To stop a robot's lid at 75° open, a stay on its right side slides down through the fixed ledge until a nylon bumper, 12 mm across and 4 thick, on its outer face catches underneath. With the hinge axis and the lid's centreline as datum, the lid's floor offers two M4 studs 190 mm in front of the axis, 126 and 139 to the right, on a face 0.5 above it, and from 147 outward a notch for the stay, 30 mm long and centred 190 in front; the ledge's underside is 8.5 below the axis, its slot is 7 × 30 mm, centred 190 in front and 150.5 to the right, and below it only the space from 146 to 160 to the right is free. Someone leaning on the open lid loads the bumper with 76 N; 200 a year.

Only an arc centred on the hinge can pass through a fixed slot at every lid angle, so the stay follows a circle of 190 mm radius about it. The arc as drawn has a radius of 186 and strays from that circle by 1.3 at most; the slot leaves 4 at each end. It covers 79°: 75 for the swing and 4.4 for the ledge's depth and the bumper's radius.

It is laser cut from 3 mm steel S420MC, which leaves room in the 7 mm slot for the bumper's clinch nut on the inner face, and is zinc plated once it is bent. The arc is 22 mm wide, set on edge to the load.

A 30 mm foot is bent over towards the centreline, with two 4.5 mm holes for the studs. A clinch hole at the far end takes the bumper's nut. The bend carries the whole load into the foot, and is the place to test. On the open lid the bumper lies 140 mm in front of the studs, so 76 N twist the 22 x 3 mm foot with 10.6 N m, which is about 175 MPa of shear. 5052-H32 yields at about 110; S420MC bears 240. The two studs stand in line and take that twist against the foot's edge, 11 mm off, with nearly 1 kN between them, so the lid's floor is tested along with the bend.

The clinch nut is one hardened for such steel, pressed in after plating. The stay weighs 157 g, 103 more than in 5052. The left stay bears the same load, so the same steel and nut are asked of its designer.

The part in FreeCAD (millimetres):

```python
"""Right lid stay, built as the left one and mirrored; of steel S420MC, because the open lid twists its foot with 175 MPa.

The origin is on the floor under the robot's middle, with the front toward -y and the right toward -x; the hinge axis lies at y = 252, z = 512.5.
"""

import math
import FreeCAD as App
import Part
from FreeCAD import Vector

X = Vector(1, 0, 0)
Y = Vector(0, 1, 0)
Z = Vector(0, 0, 1)
CLEAR = {3: 3.4, 4: 4.5, 6: 6.6}
CLINCH = {3: (4.2, 6.3, 1.5), 4: (5.4, 7.9, 2)}  # hole, body, height
THIN = 2
THICK = 3
TUB_TOP = 507
LEDGE_Z = TUB_TOP
LEDGE_UNDER = LEDGE_Z - THICK
LID_Z = 511
HINGE_Y = 252
HINGE_RISE = 5.5
LID_SWING = 75
STAY_X = 150
STAY_R = 190
STAY_W = 22
STAY_FOOT = 30
STAY_STUD_X = (126, 139)
BUMPER_D = 12
STAY_Y, HINGE_Z = HINGE_Y - STAY_R, LEDGE_Z + HINGE_RISE

STAY_ANGLE = math.radians(LID_SWING) + math.asin((HINGE_Z - LEDGE_UNDER + BUMPER_D / 2) / STAY_R)  # the bumper meets the ledge when the lid is open
BUMPER_AT = Vector(STAY_X, HINGE_Y - STAY_R * math.cos(STAY_ANGLE), HINGE_Z - STAY_R * math.sin(STAY_ANGLE))
STAY_HOLES = [(x, STAY_Y) for x in STAY_STUD_X]


def line(a, b):
    return Part.LineSegment(a, b).toShape()


def arc(a, middle, b):
    return Part.Arc(a, middle, b).toShape()


def make_quadrant(root, end):
    """The flat web: an arc that leaves the root straight down and ends round about the bumper."""
    start = Vector(STAY_X, STAY_Y, root)
    chord = end - start
    radius = chord.dot(chord) / (2 * chord.y)
    centre = start + Y * radius
    first = Y * -1
    last = (end - centre).normalize()
    halfway = (first + last).normalize()
    ahead = X.cross(last)
    outer, inner = radius + STAY_W / 2, radius - STAY_W / 2
    wire = Part.Wire([
        arc(centre + first * outer, centre + halfway * outer, centre + last * outer),
        arc(centre + last * outer, end + ahead * (STAY_W / 2), centre + last * inner),
        arc(centre + last * inner, centre + halfway * inner, centre + first * inner),
        line(centre + first * inner, centre + first * outer),
    ])
    return Part.Face(wire).extrude(X * THICK)


def make_foot(top, root):
    """The foot, bent from the web with an inner radius of one thickness."""
    y = STAY_Y - STAY_W / 2
    bend_x, bend_z = STAY_X - THICK, top - THICK

    def on_bend(radius, angle):
        a = math.radians(angle)
        return Vector(bend_x + radius * math.cos(a), y, bend_z + radius * math.sin(a))

    inner, outer = THICK, 2 * THICK
    under = Vector(STAY_X - STAY_FOOT, y, top)
    over = Vector(STAY_X - STAY_FOOT, y, top + THICK)
    inside = Vector(STAY_X, y, root)
    outside = Vector(STAY_X + THICK, y, root)
    wire = Part.Wire([
        line(under, on_bend(inner, 90)),
        arc(on_bend(inner, 90), on_bend(inner, 45), on_bend(inner, 0)),
        line(on_bend(inner, 0), inside),
        line(inside, outside),
        line(outside, on_bend(outer, 0)),
        arc(on_bend(outer, 0), on_bend(outer, 45), on_bend(outer, 90)),
        line(on_bend(outer, 90), over),
        line(over, under),
    ])
    return Part.Face(wire).extrude(Y * STAY_W)


def make_lid_stay():
    """A quadrant about the hinges that slides through the ledge, until its bumper ends the lid's swing. With one on each side, a push of 60 N on the open lid lifts each rail of the ledge with 76."""
    top, root = LID_Z + THIN, LID_Z - 2
    stay = make_quadrant(root, BUMPER_AT).fuse(make_foot(top, root)).removeSplitter()
    holes = [Part.makeCylinder(CLEAR[4] / 2, 3 * THICK, Vector(x, y, top - THICK), Z) for x, y in STAY_HOLES]
    holes.append(Part.makeCylinder(CLINCH[4][0] / 2, 3 * THICK, BUMPER_AT - X * THICK, X))
    return stay.cut(holes)


result = make_lid_stay().mirror(Vector(0, 0, 0), X)
Part.show(result)
```
